The upper body of our robot stands on one steel column, a 40 x 40 x 2 mm square tube. This part joins the tube's lower end to a 3 mm aluminium deck.

Take the tube's axis as datum. The deck has four holes for M8 on a 100 mm square, sides parallel to the tube's. Behind the axis, two cable grommets begin 72 mm away, so the part must stay inside a 140 mm square. The bolts go in from above, with nuts under the deck.

A person leaning on a corner of the loaded tray puts 93 N m on the joint fore and aft and 44 N m sideways. The deck is thin, so the load should reach it over a broad area. The joint to the tube is permanent. Indoors, with some damp from cleaning. One per robot, 100 a year.

The tube is mild steel and the joint is permanent, so the foot is an S235 plate, laser cut and welded on, then powder coated with the column.

With bolts 100 mm apart, the worst one is pulled with (93 + 44) / (2 x 0.1) = 685 N. It stands 30 mm from the tube's face, so it bends the plate there with 685 x 0.03 = 21 N m. Over half the width, 65 mm, a 6 mm plate sees about 53 MPa. That leaves ample room for the load gathering near the tube.

The 130 mm square spreads the load on the thin deck, gives the bolts 15 mm to the edge and clears the grommets by 7 mm. Its corners have a 12 mm radius. The bolt holes are 9 mm, and there is a 20 mm hole in the middle, inside the tube.

The model, in build123d:

```python
"""Column foot."""

from build123d import *

CORNERS = [(1, 1), (-1, 1), (-1, -1), (1, -1)]
CLEAR = {3: 3.4, 4: 4.5, 5: 5.5, 6: 6.6, 8: 9}  # clearance holes
FOOT = 130
FOOT_T = 6
FOOT_HOLES = 100


def grid(size, centre=(0, 0)):
    return [(centre[0] + sx * size[0] / 2, centre[1] + sy * size[1] / 2) for sx, sy in CORNERS]


FOOT_SCREWS = grid((FOOT_HOLES, FOOT_HOLES))
outline = RectangleRounded(FOOT, FOOT, 12)
thickness = FOOT_T
holes = [(CLEAR[8], FOOT_SCREWS), (20, [(0, 0)])]

with BuildPart() as plate:
    with BuildSketch():
        add(outline)
        for d, places in holes:
            with Locations(list(places)):
                Circle(d / 2, mode=Mode.SUBTRACT)
    extrude(amount=thickness)

result = plate.part
```
